The fitter needs to read the cable numbers at the column itself. Give me a small plate for the column's left side that carries two stick-on labels: the cable list, 85 × 50 mm, and an inspection label, 45 × 28 mm.

The wall is flat steel, 8 mm thick, with two M5 threads 100 mm apart on a level line. The list goes between the two screws, centred on their line. The inspection label goes below the rear screw. A window in the wall begins 65 mm above the screws' line, so stay below it. The plate carries no load, but the hall is dusty and gets wiped down. One per machine, 100 a year.

Two labels and two screws set the outline. The main field is 150 × 55 mm. Between the screw heads, 9.5 mm across, it leaves 90 mm for the 85 mm list. A tab 50 mm wide drops 32 mm below the rear end and takes the inspection label. The plate ends 27.5 mm above the screws' line, well short of the window.

It is laser-cut from 3 mm S235 sheet, which stays flat under the labels and needs no bending. Corners are rounded to 3 mm, so a cleaning cloth doesn't catch. Two 5.5 mm holes take the M5 screws. Paint protects the steel, and black sets the labels off against a light column.

CAD program (build123d, mm):

```python
"""Cable plate."""

from build123d import *

CLEAR = {3: 3.4, 4: 4.5, 5: 5.5, 6: 6.6, 8: 9, 10: 11, 12: 13.5, 14: 15.5, 20: 22}


def grid(first, second):
    return [(u, v) for u in first for v in second]


def both(*sizes):
    return [side * size for size in sizes for side in (-1, 1)]


TAG_W = 150
TAG_H = 55
TAG_T = 3
TAG_SCREWS = grid(both(50), [0])
PX = (1, 0, 0)
PY = (0, 1, 0)
HANGS = (Align.CENTER, Align.CENTER, Align.MAX)


def on(way, spots, level=0):
    """Places on a face that looks along way, at that level; a spot gives the two other coordinates."""
    axis = [abs(v) for v in way].index(1)
    return [Location(Plane((*spot[:axis], level, *spot[axis:]), x_dir=PY if axis == 0 else PX, z_dir=way)) for spot in spots]


def holes(places, d, depth):
    with Locations(*places):
        Cylinder(d / 2, depth, align=HANGS, mode=Mode.SUBTRACT)


def outline(corners, plane=Plane.XY):
    """A sketch through corners (u, v) or (u, v, radius)."""
    with BuildSketch() as sketch:
        Polygon(*[c[:2] for c in corners], align=None)
        for u, v, radius in (c for c in corners if len(c) > 2):
            fillet(sketch.vertices().sort_by_distance((u, v, 0))[0], radius)
    face = sketch.face()
    return plane * (face if face.normal_at().Z > 0 else -face)


with BuildPart() as plate:
    x, y = TAG_W / 2, TAG_H / 2
    extrude(outline([(-x, y, 3), (-x, -y, 3), (x - 50, -y, 3), (x - 50, -y - 32, 3), (x, -y - 32, 3), (x, y, 3)], Plane.YZ), -TAG_T)
    holes(on(PX, TAG_SCREWS), CLEAR[5], TAG_T)

result = plate.part
```
